- Fixed contact of a 27 V DC power circuit in a sealed contactor. A moving contact with the same face meets it head-on.
- Duty: 40 A continuous, making and breaking. When closed it must also carry 400 A for 20 ms without welding.
- Closed force: 2.8 N.
- It is mounted in a copper strip 1.21 mm thick, through a 2 mm hole on the centreline of a 6.5 mm width. The strip's rounded end is 2.4 mm from the hole's centre.
- With the circuit open, the tip of the moving contact stands 2.1 mm from the strip's face. The gap between contacts must then be 1.5 mm.
- Behind the strip, a moving insulating fin comes within 0.97 mm.
- The moving contact may meet it slightly tilted.
- 120,000 a year.

With only 2.8 N to press the faces together, the contact needs a metal whose surface stays conductive. Fine silver does this. At an estimated 0.2 milliohm, 400 A gives 0.08 V, against about 0.37 V for melting; welding is still to be tested.

The head is 0.6 mm high, which leaves the 1.5 mm gap. Its 4.5 mm diameter just fits the strip's end. Under the head, 12.8 mm² of silver bears on the copper, so 40 A crosses at 3.1 A/mm² without relying on the shank.

The face is domed by 0.12 mm, a radius of about 21 mm. One degree of tilt moves the touching point by less than 0.4 mm, well short of the rim.

Cold heading suits 120,000 a year and wastes little silver. The blank is headed from 1.9 mm wire, so that its shank enters the 2 mm hole with 0.1 mm of play; setting the tail swells it to the 2 mm drawn. The head takes 8.6/2.84 = 3.0 mm of this wire, a modest upset. The tail is set to 2.8 mm across and 0.4 mm high, which clears the fin by 0.57 mm.

The part in FreeCAD (millimetres):

```python
"""Main contact."""

import math

import FreeCAD as App
import Part
from FreeCAD import Vector

MAIN_T = 1.21
TIP_D, TIP_H, TIP_SHANK_D, TIP_TAIL_D, TIP_TAIL_H = 4.5, 0.6, 2, 2.8, 0.4
DOME_H = 0.12
MAIN_TIP = (TIP_D, TIP_H, TIP_SHANK_D, TIP_TAIL_D, TIP_TAIL_H)


def contact_rivet(head_d, head_h, shank_d, tail_d, tail_h, grip):
    """A domed silver rivet as set; its head stands on z = 0."""
    top = Vector(0, 0, head_h)
    rim = Vector(head_d / 2, 0, head_h - DOME_H)
    outline = Part.makePolygon([
        top,
        Vector(0, 0, -grip - tail_h),
        Vector(tail_d / 2, 0, -grip - tail_h),
        Vector(tail_d / 2, 0, -grip),
        Vector(shank_d / 2, 0, -grip),
        Vector(shank_d / 2, 0, 0),
        Vector(head_d / 2, 0, 0),
        rim,
    ])

    # the dome is level at the axis, so its centre lies on the axis
    dome_r = ((head_d / 2) ** 2 + DOME_H ** 2) / (2 * DOME_H)
    half = math.asin(head_d / 2 / dome_r) / 2
    middle = Vector(dome_r * math.sin(half), 0, head_h - dome_r * (1 - math.cos(half)))
    dome = Part.Arc(rim, middle, top).toShape()

    profile = Part.Face(Part.Wire(outline.Edges + [dome]))
    return profile.revolve(Vector(0, 0, 0), Vector(0, 0, 1), 360)


result = contact_rivet(*MAIN_TIP, MAIN_T)
Part.show(result)
```
